Oily mist must not creep between a motor's terminal box and the flat seat that it stands on. Take the midpoint between the two rear foot screws as datum. The screws stand 31 mm to either side, the front pair 36.5 mm further forward, and each has a metal stop round it, 8.4 mm wide and 1.6 mm high, that sets the gap. The box's foot is 77.5 mm wide and ends 8.75 mm behind the datum; the motor's seat runs on to 10 mm. Two openings in the foot must lie inside the seal: a 16 mm hole 16.5 mm ahead, and a 17 x 10 mm slot 1.5 mm behind. The front screws are outside the box and need no sealing. The four M4 screws can spare about 1.5 kN for the seal. Yearly need: 20,000.

With the gap fixed at 1.6 mm, a 2 mm sheet is squeezed by a fifth. Nitrile rubber stands oil, and a plain frame can be die-cut from adhesive-backed sheet, so it stays on the box while the box is fitted.

The frame is 77 mm wide and 40.3 mm long. In front it passes 1 mm behind the stops of the outer screws; at the rear it goes round the other two stops and both openings.

It is only 3.1 mm wide, because the squeezing force grows with the area. At some 675 mm² I estimate 1.2 kN, which is within the allowance but needs a test. The outer corners have a 4.1 mm radius and the inner ones 1 mm, so the width stays even round the bend.

The tight place is behind the slot, where the foot offers 2.25 mm of landing and the frame hangs over on both sides.

The model, in CadQuery:

```python
"""Base gasket.

The origin is under the middle of the terminal box, level with the motor's seat but past its end: 39.5 mm behind the midpoint between the rear foot screws.
y points to the rear and z up.
"""

import cadquery as cq

BOX_Y = 295.5
BASE_GASKET_T = 2
FOOT_STOP_D = 8.4
BASE_GASKET_W = 3.1  # a frame this narrow is squeezed by 1.2 kN, a tenth of what the four foot screws give
FOOT_W = 78
FOOT_REAR = 265 - BOX_Y
FOOT_SCREWS = [(x, y - BOX_Y) for y in (219.5, 256) for x in (-31, 31)]


def base_gasket_plate(inset):
    """It runs behind the foot's front stops, and round its rear stops and both windows."""
    half, front, rear = FOOT_W / 2 - 0.5 - inset, FOOT_SCREWS[0][1] + FOOT_STOP_D / 2 + 1 + inset, FOOT_REAR - inset
    return (
        cq.Workplane("XY")
        .center(0, (front + rear) / 2)
        .rect(2 * half, rear - front)
        .extrude(BASE_GASKET_T)
        .edges("|Z")
        .fillet(BASE_GASKET_W + 1 - inset)
    )


result = base_gasket_plate(0).cut(base_gasket_plate(BASE_GASKET_W))
```
